When the user of ratcheting pipe shears relaxes the hand, something must keep the blade from turning back under its spring and the squeezed pipe, at worst with 2.3 kN. The part sits on a fixed 4.95 mm pin between two body lugs 10 mm apart, sharing the pin with a spring coil 9.1 mm across and 6 mm long that presses it towards the teeth. Taking the pin as datum, the blade's pivot lies 44.5 mm forward and 44.5 mm up; the 2.7 mm thick blade runs on the lugs' middle plane, with tooth tips at 55 mm radius and gullets down to 52.5 mm. A release plate, 1.42 to 2.94 mm in front of the middle plane, lifts the part off by its tip. Volume is 30,000 a year, in grease and grit.

The pawl works as a strut from tooth to pin, with its tip 24 mm from the pin. It is a U folded from 1.21 mm C45 sheet, hardened and blackened.

The U is 9.6 mm wide, which leaves 0.4 mm between the lugs and 7.2 mm inside for the 6 mm coil. Both legs run the full length to the tip, so the web is held at each side right where the tooth pushes.

The web's plain end does two jobs. Its middle catches the tooth: 2,300 N on 2.7 x 1.21 mm is 700 MPa on average, and more at the corners that touch first, which needs the hardening. The part of it in front of the blade rides on the release plate, so no extra lifting feature is needed. On the pin each leg sees 2,300 / (2 x 1.21 x 4.95) = 190 MPa.

The part in FreeCAD (millimetres):

```python
"""Holding pawl.

The origin is on the pin's axis, in the lugs' middle plane. X runs along the web to the tip:
with the pawl in the teeth it points up, leaning 8 degrees forward. Y then points forward
and Z to the release plate's side.
"""

from math import acos, atan2, cos, degrees, hypot, radians, sin

import FreeCAD as App
import Part
from FreeCAD import Vector


def polar(radius, angle, about=(0, 0)):
    return about[0] + radius * cos(radians(angle)), about[1] + radius * sin(radians(angle))


LUG_IN = 5
HOLD = dict(t=1.21, bend=1.9, half=LUG_IN - 0.2, eye=5, offset=6.9, start=9, tip=22.8)
PAWL_HOLE = 5.1


def tangent(point, radius, side):
    """Where a line from the point touches a circle about the origin."""
    return polar(radius, degrees(atan2(point[1], point[0]) + side * acos(radius / hypot(*point))))


def fillet_at(shape, point, radius):
    """Round the edge whose middle is nearest to the point."""
    edge = min(shape.Edges, key=lambda e: e.CenterOfMass.distanceToPoint(point))
    return shape.makeFillet(radius, [edge])


def pawl_leg(eye, root, start, end, t):
    """A leg: from the end of its bend round the eye."""
    front, back = (end, root + 2.5), (start, root + 1.8)
    front_touch = Vector(*tangent(front, eye, 1), 0)
    back_touch = Vector(*tangent(back, eye, -1), 0)
    lines = Part.makePolygon([
        back_touch,
        Vector(*back, 0),
        Vector(start, root, 0),
        Vector(end, root, 0),
        Vector(*front, 0),
        front_touch,
    ])
    arc = Part.Arc(front_touch, Vector(-eye, 0, 0), back_touch).toShape()
    leg = Part.Face(Part.Wire(lines.Edges + [arc])).extrude(Vector(0, 0, t))
    leg = fillet_at(leg, Vector(*front, t / 2), 1.5)
    return fillet_at(leg, Vector(*back, t / 2), 1.3)


def bent_block(root, radius, half, start, tip):
    """A block behind the root line, with its two back edges rounded."""
    flat = root - 0.005
    p1 = Vector(start, root, -half)
    p2 = Vector(start, flat, -half)
    p3 = Vector(start, flat - radius, radius - half)
    p4 = Vector(start, flat - radius, half - radius)
    p5 = Vector(start, flat, half)
    p6 = Vector(start, root, half)
    low = Vector(start, *polar(radius, 225, (flat, radius - half)))
    high = Vector(start, *polar(radius, 135, (flat, half - radius)))
    outline = Part.Wire([
        Part.LineSegment(p1, p2).toShape(),
        Part.Arc(p2, low, p3).toShape(),
        Part.LineSegment(p3, p4).toShape(),
        Part.Arc(p4, high, p5).toShape(),
        Part.LineSegment(p5, p6).toShape(),
        Part.LineSegment(p6, p1).toShape(),
    ])
    return Part.Face(outline).extrude(Vector(tip - start, 0, 0))


def make_pawl(t, bend, half, eye, offset, start, tip):
    root = bend - offset
    web = bent_block(root, bend + t, half, start, tip).cut(bent_block(root, bend, half - t, start, tip))
    leg = pawl_leg(eye, root, start, tip, t)
    hole = Part.makeCylinder(PAWL_HOLE / 2, 4 * half, Vector(0, 0, -2 * half))
    return (
        web.fuse(leg.translated(Vector(0, 0, -half)))
        .fuse(leg.translated(Vector(0, 0, half - t)))
        .cut(hole)
        .removeSplitter()
    )


result = make_pawl(**HOLD)
Part.show(result)
```
